Seal the joint between a servo motor's rear shield and its encoder cap against water jets; 20,000 a year. The motor's axis is the datum.

The two flat faces stop 1.2 mm apart, on metal posts. The seal lies within the housing's lip, in a pocket whose outline is a 38.2 mm square. On one diagonal two scoops cut into it, to 18.35 mm from the axis. On the other diagonal stand the posts, 5.4 mm thick, at (-16, 16) and (16, -16). Screws run through them, and their holes are open to the outside.

The cap's edge presses on a band along the outline: its inner side is 17.8 mm from the axis at the flats, 17.05 mm at the scoops, and 4.4 mm from each post's centre. Under the seal, the shield's face ends 0.34 mm inside the outline at flats and scoops. A round pad of 30 mm diameter rises in the middle. It already carries the encoder, an octagon up to 34.4 mm wide, when the seal goes on. The encoder's lower edge is 1.7 mm above the shield's face. Expect oil mist and up to 90 °C.

The screw holes leak, so the seal has to pass inside them. I cut both post corners away on a 2.7 mm radius about the screw, which leaves a closed ring with the posts outside it.

NBR stands the oil and the heat, and a steel-rule die cuts this flat outline from sheet at little tooling cost. The sheet is 1.5 mm thick, so the 1.2 mm gap squeezes it by 20%. The posts set that squeeze, whatever the screws' torque.

The outline fills the pocket, which locates the gasket during assembly. The cap presses on a band 1.3 mm wide at flats and scoops. The shield's face backs only the inner 0.96 mm of it, and that is the width that is squeezed and seals. A ring that narrow would be limp and hard to lay, so the hole is only 32.5 mm. That leaves 2.1 mm of rubber at the scoops and 2.85 mm at the flats, and clears the pad by 1.25 mm all round. The rubber stretches by about 7% to pass over the encoder, and then lies under its edge with 0.2 mm to spare.

CAD program (CadQuery, mm):

```python
"""Cap gasket. It lies on the rear shield, within the housing's lip, and passes inside both posts, so the screws stay outside the seal."""

import math
import cadquery as cq

FRAME = 40
HALF = FRAME / 2
CORNER_R = 3.7
MOUNT_PCD = 46  # 40 mm servo flange: two M4 on a 46 circle
MOUNT_ANGLE = 45
RELIEF_R = 3.75  # clears an ISO 4762 M4 head
RELIEF_FLARE = 53
RELIEF_EDGE_R = 0.6
CASE_AT = 16
GASKET_FREE = 1.5
HOUSING_LIP = 0.9
INSET_EDGE_R = 3.2
POST_D = 5.4
CAP_GASKET_ID = 32.5


def polar(radius, angle):
    return radius * math.cos(math.radians(angle)), radius * math.sin(math.radians(angle))


def frame_section(height, inset=0):
    """The body's outline: a square, scooped out behind both mounting holes. An inset one has rounder edges, for the end mill."""
    apex = MOUNT_PCD / 2 - (RELIEF_R + inset) / math.sin(math.radians(RELIEF_FLARE))
    run, rise = polar(HALF, RELIEF_FLARE)
    scoop = (
        cq.Workplane("XY")
        .polyline([(apex, 0), (apex + run, -rise), (apex + run, rise)])
        .close()
        .extrude(height)
        .edges("|Z and <X")
        .fillet(RELIEF_R + inset)
    )
    section = (
        cq.Workplane("XY")
        .rect(FRAME - 2 * inset, FRAME - 2 * inset)
        .extrude(height)
        .edges("|Z")
        .filter(lambda e: e.Center().x * e.Center().y < 0)
        .fillet(CORNER_R - inset)
    )
    for angle in (MOUNT_ANGLE, MOUNT_ANGLE + 180):
        section = section.cut(scoop.rotate((0, 0, 0), (0, 0, 1), angle))

    def is_scoop_edge(edge):
        c = edge.Center()
        return c.x * c.y > 0 and math.isclose(max(abs(c.x), abs(c.y)), HALF - inset, abs_tol=1e-5)

    return (
        section.edges("|Z")
        .filter(is_scoop_edge)
        .fillet(INSET_EDGE_R - inset if inset else RELIEF_EDGE_R)
    )


def screw_corners(height, radius):
    """The two corners that hold the case screws, each rounded about its screw."""
    out = CASE_AT - radius + HALF / 2
    return (
        cq.Workplane("XY")
        .pushPoints([(-out, out), (out, -out)])
        .rect(HALF, HALF)
        .extrude(height)
        .edges("|Z")
        .fillet(radius)
    )


gasket = (
    frame_section(GASKET_FREE, inset=HOUSING_LIP)
    .cut(screw_corners(GASKET_FREE, POST_D / 2))
    .faces(">Z")
    .workplane(origin=(0, 0, 0))
    .hole(CAP_GASKET_ID)
)

result = gasket
```
